A damper's tubular body screws into its lower mount on an M50 × 1.5 thread, which sets the damper's length. This ring runs on the same thread and is jammed against the mount's flat end, 58 mm across, to hold the setting. The owner turns it with a hook spanner at about 60 Nm, and it may then carry the damper's full 5 kN as well as the jamming force. There is a 75 mm diameter of free space around it, open to road spray. Yearly need: 4,000.

Tightening to 60 Nm jams the thread with roughly 60 / (0.2 × 0.050) = 6 kN. With the damper's 5 kN that makes 11 kN. A 7 mm ring keeps 6 mm of thread between its chamfers, and the thread's shear stress is about 24 MPa.

I make it from S355 plate, laser-cut with its notches, then bored, threaded and zinc-plated. Five square notches, 10 mm wide and 3 mm deep, take the spanner. From a 66 mm rim they reach in to 60 mm, so they stay outside the mount's 58 mm face and the jamming surface is unbroken. The rim's curve leaves the notches' flanks only 2.6 mm deep, so the spanner's nose presses with 1.9 kN on 2.6 × 7 mm, or 104 MPa, well under the steel's yield of 355 MPa. All round edges have 0.5 mm chamfers.

CAD program (CadQuery, mm):

```python
"""Lock ring."""

import cadquery as cq

BODY_D = 50
RING_D = 66
RING_T = 7
RING_NOTCHES = 5
RING_NOTCH_W = 10
RING_NOTCH_DEPTH = 3


def notches(body, d, width, depth, count, height):
    """Cuts evenly spaced notches into a rim."""
    cuts = (
        cq.Workplane("XY")
        .polarArray(d / 2, 0, 360, count)
        .rect(2 * depth, width)
        .extrude(height)
    )
    return body.cut(cuts)


d = RING_D
thread_d = BODY_D
height = RING_T
count = RING_NOTCHES
width = RING_NOTCH_W
depth = RING_NOTCH_DEPTH

nut = (
    cq.Workplane("XY")
    .circle(d / 2)
    .circle(thread_d / 2)
    .extrude(height)
    .faces("|Z")
    .edges()
    .chamfer(0.5)
)
nut = notches(nut, d, width, depth, count, height)

result = nut
```
